Seven of these distance pieces go into each machine, 840 a year, and all hold two flat parts exactly 40 mm apart, with an M6 screw from each side. Three stand between the side plates of a conveyor, where they keep the plates parallel; four carry a control panel of about 12.5 kg in front of a cabinet's back wall, so each takes some 30 N across its axis, indoors and dry.

Both places ask for the same gap, so one part serves both. It is turned from 14 mm 6061 bar, faced to 40 mm and tapped M6 at both ends, 10 mm deep, which leaves solid metal in the middle. A plain bar would give none of a machine's fourteen spacer screws a hold, so each end has a 5 mm hole on the axis, drilled 12 mm deep and tapped M6 for 10 mm. The screws reach at most 8.5 mm into it, so none meets the end of its thread.

The panel decides the diameter. 30 N at 40 mm tries to tip the spacer off the wall with 1.2 N m. Its shoulder works against that at 6.5 mm from the axis, so the screw sees about 185 N, little for an M6. Around the thread 4 mm of wall remains.

The length is the one size that matters, since it sets how parallel the conveyor's plates stand. The ends have a 0.5 mm chamfer, so that no burr holds a plate off its seat. Anodising keeps the bare bar from marking.

The part in CadQuery (millimetres):

```python
"""Spacer."""

import cadquery as cq

PLATE_GAP = 40
SPACER_D = 14

DRILL_POINT = 0.3  # height of a 118 degree point, in diameters


def tapped_hole(d, pitch, depth):
    """The tapped hole and its core drilling, going up from the origin."""
    core, end = d - pitch, depth + 2 * pitch
    return (
        cq.Workplane("XZ")
        .polyline([
            (0, 0),
            (d / 2, 0),
            (d / 2, depth),
            (core / 2, depth),
            (core / 2, end),
            (0, end + DRILL_POINT * core),
        ])
        .close()
        .revolve(360, (0, 0), (0, 1))
    )


spacer = (
    cq.Workplane("XY")
    .circle(SPACER_D / 2)
    .extrude(PLATE_GAP)
    .faces("<Z or >Z")
    .edges()
    .chamfer(0.5)
)

# one for the screw from each side
near_end = tapped_hole(6, 1, 10)
far_end = near_end.mirror("XY", (0, 0, PLATE_GAP / 2))

result = spacer.cut(near_end).cut(far_end)
```
